Behind the right wing's ribs the skins are cut away for an aileron 330 mm long. This part closes the opening and carries the hinge.

Measure from the hinge line, 2.5 mm above the chord plane, and from the aileron's middle. The skins, 1 mm thick, end 5.5 mm ahead of the hinge over a length of 333 mm; the trailing edge lies 60 mm behind it. The wing's chord falls from 277 to 227 mm across the bay, its height from 22.0 above and 11.1 below to 18.2 and 9.1. Ribs end 15.1 mm ahead of the hinge.

The aileron's nose has a radius of 8.2 mm, with slots 5.8 mm wide at ±30 and ±145 mm. A 2 mm wire runs in 3 x 3 mm bushes, and enters inboard through a 3.2 mm guide tube. The pushrod pulls up to 47 N at the middle. 120 a year.

Four lugs in line, a curved fit to both skins and two end cheeks make one printed PA12 piece cheaper than an assembly that must be aligned.

The web is 2.4 mm thick, with its front 15 mm ahead of the hinge. Its rear face stays 4.4 mm clear of the aileron's round nose. Flanges above and below run back to 7 mm ahead of the hinge and give the skins their glue lap. At each end a 3 mm cheek follows the section almost to the trailing edge and closes the cut.

The lugs are 5 mm wide, which leaves 0.4 mm on each side in the aileron's slots. They are bored 3.2 mm for the bushes, so the wire does not wear the nylon. The two inner lugs stand nearest the pushrod and share most of its 47 N. The inboard cheek has a 2 mm deep seat for the guide tube.

CAD program (build123d, mm):

```python
"""Right aileron spar, drawn in the aircraft's axes: x forward, y to the left, z up from the chord plane.
The hinge line lies at x = -120, z = 2.5, and the aileron's middle at y = -950."""

import functools
import math
from build123d import *

GLUE = 0.1  # bond line
WING_BOND = 0.15
LEFT, RIGHT, UPPER, LOWER = 1, -1, 1, -1
SKIN = 1.0
WING_EDGE = 0.9
WING_LE, WING_TE = 135, -180
ROOT_UP, ROOT_DOWN = 25, 12.6  # 12 % section
BOOM_Y = 500
SADDLE_W = 40
JOINT_GAP = 0.2
PANEL_ROOT = BOOM_Y + SADDLE_W / 2 + JOINT_GAP
WING_TIP = [(1150, 42, WING_TE, 17.8, 8.9), (1185, 35, WING_TE, 17.2, 8.6), (1220, 20, WING_TE, 16, 8), (1250, -5, WING_TE, 13.6, 6.9),
            (1275, -42, WING_TE, 10.2, 5.3), (1292, -90, WING_TE, 6.4, 3.6), (1300, -140, WING_TE, 3, 2.2)]
RIB_WEB = 2.4
AILERON_Y = 950
AILERON_L = 330
HINGE_X = -120
HINGE_Z = 2.5
LUG_BORE = 2.2
LUG_W = 5
CHEEK = 3
HINGE_BUSH_D = 3
GUIDE_D, GUIDE_SEAT, WIRE_CUP = 3.2, 2, 7  # each hinge wire is drawn out at the panel's root, through a guide tube
AILERON_LUGS = (-145, -30, 30, 145)
AILERON_CUT_X, AILERON_CUT_L, AILERON_SPAR_X = HINGE_X + 5.5, AILERON_L + 3, HINGE_X + 15


def thickness(t):
    """The NACA four-digit thickness form at t of the chord, 1 at its crest."""
    return 10 * (0.2969 * math.sqrt(t) - 0.126 * t - 0.3516 * t ** 2 + 0.2843 * t ** 3 - 0.1036 * t ** 4)


def flank(le, te, height, edge, wall, t):
    """The point at t of the chord on one face of an aerofoil, or on the surface that lies wall inside it."""
    if t == 0:
        return le - wall, 0
    rise = lambda u: (height - 0.3 * edge) * thickness(u) + edge * u
    slope = (rise(t) - rise(t * 0.999)) / (0.001 * t * (le - te))
    high = rise(t) - wall * (math.hypot(1, slope) - slope * (1 - t))
    return le - wall - (le - wall - te) * t, max(high, 0.6 * rise(t)) if t < 0.25 else high


def aerofoil(row, wall=0.0, side=0, skirt=0.0, edge=WING_EDGE, upright=False):
    """The section at a row, whole or its upper or lower half. skirt carries a half on past the chord plane, with draft."""
    station, le, te, up, down = row
    at = (lambda x, h: Vector(x, h, station)) if upright else (lambda x, h: Vector(x, station, h))
    reach = 1
    while wall and not side and sum(flank(le, te, h, edge, wall, reach)[1] for h in (up, down)) < 1.2:
        reach -= 0.002
    faces = []
    for way in (side,) if side else (UPPER, LOWER):
        points = [flank(le, te, up if way > 0 else down, edge, wall, reach * (k / 14) ** 2) for k in range(15)]
        points[0] = (points[0][0], WING_BOND / 2 if side and not wall else 0)
        faces.append(Edge.make_spline([at(x, way * h) for x, h in points], parameters=list(range(15))))
    if side:
        feet = [at(te - skirt / 8, -side * skirt), at(le - wall + skirt / 8, -side * skirt)] if skirt else [at(te, side * WING_BOND / 2)]
        corners = [faces[0] @ 1, *feet, faces[0] @ 0]
        return Wire([faces[0], *(Edge.make_line(a, b) for a, b in zip(corners, corners[1:]))])
    return Wire([faces[0], Edge.make_line(faces[0] @ 1, faces[1] @ 1), faces[1]])


def between(a, b, station):
    return tuple(p + (q - p) * (station - a[0]) / (b[0] - a[0]) for p, q in zip(a, b))


def centre_row(y):
    return y, WING_LE, WING_TE, ROOT_UP, ROOT_DOWN


def panel_row(y):
    return between(centre_row(PANEL_ROOT), WING_TIP[0], y)


def foil_body(straight, tip=(), wall=0.0, **how):
    """A straight taper through two rows, and a rounded tip through more; with wall, the room inside."""
    parts = [Solid.make_loft([aerofoil(r, wall, **how) for r in straight], True)] if straight else []
    if tip:
        rows = [(r[0] - (0.7 if how.get("side") else 1.2) * wall * (r[0] - tip[0][0]) / abs(tip[-1][0] - tip[0][0]), *r[1:]) for r in tip]
        parts.append(Solid.make_loft([aerofoil(r, wall, **how) for r in rows]))
    return parts[0].fuse(parts[1]) if len(parts) > 1 else parts[0]


def panel_form(y0, y1, wall=0.0):
    return foil_body([panel_row(y0), panel_row(y1)], (), wall)


def beside(y):
    """The plane at y; a sketch on it is in x and z, and extrudes to the right (-y)."""
    return Plane.XZ.offset(-y)


def bar(d, a, b):
    return Solid.make_cylinder(d / 2, (Vector(b) - Vector(a)).length, Plane(a, z_dir=Vector(b) - Vector(a)))


def block(xs, ys, zs):
    return Solid.make_box(*(max(v) - min(v) for v in (xs, ys, zs)), Plane((min(xs), min(ys), min(zs))))


def span(centre, length):
    return centre - length / 2, centre + length / 2


AILERON_BAY = span(AILERON_Y, AILERON_CUT_L + 2 * CHEEK)


def hinge_bar(d, y0, y1):
    return bar(d, (HINGE_X, y0, HINGE_Z), (HINGE_X, y1, HINGE_Z))


GUIDE = (PANEL_ROOT + WIRE_CUP, AILERON_BAY[0] + GUIDE_SEAT)


@functools.cache
def make_left_aileron_spar():
    """Closes the skins round the aileron and carries its hinge lugs."""
    y0, y1 = AILERON_BAY
    with BuildPart() as piece:
        add(panel_form(y0, y1, SKIN + GLUE))
        add(block((AILERON_SPAR_X, 200), (y0 - 1, y1 + 1), (-50, 50)), mode=Mode.SUBTRACT)
        add(block((-200, AILERON_CUT_X + 1.5), span(AILERON_Y, AILERON_CUT_L), (-50, 50)), mode=Mode.SUBTRACT)
        add(block((-200, AILERON_SPAR_X - RIB_WEB), span(AILERON_Y, AILERON_CUT_L), span(HINGE_Z, 13.4)), mode=Mode.SUBTRACT)
        for y in AILERON_LUGS:
            with BuildSketch(beside(AILERON_Y + y)):
                with Locations((HINGE_X, HINGE_Z)):
                    Circle(3.4)
                    Polygon((0, 3.4), (0, -3.4), (14, -5), (14, 5), align=None)
            extrude(amount=LUG_W / 2, both=True)
            add(hinge_bar(HINGE_BUSH_D + 2 * GLUE, *span(AILERON_Y + y, LUG_W)), mode=Mode.SUBTRACT)
        add(hinge_bar(GUIDE_D + 2 * GLUE, y0, GUIDE[1]), mode=Mode.SUBTRACT)
        add(hinge_bar(LUG_BORE, y0, y1 + 1), mode=Mode.SUBTRACT)
    return piece.part


piece = make_left_aileron_spar()
hand = RIGHT

with BuildPart() as other:
    add(piece if hand == LEFT else piece.mirror(Plane.XZ))

result = other.part
```
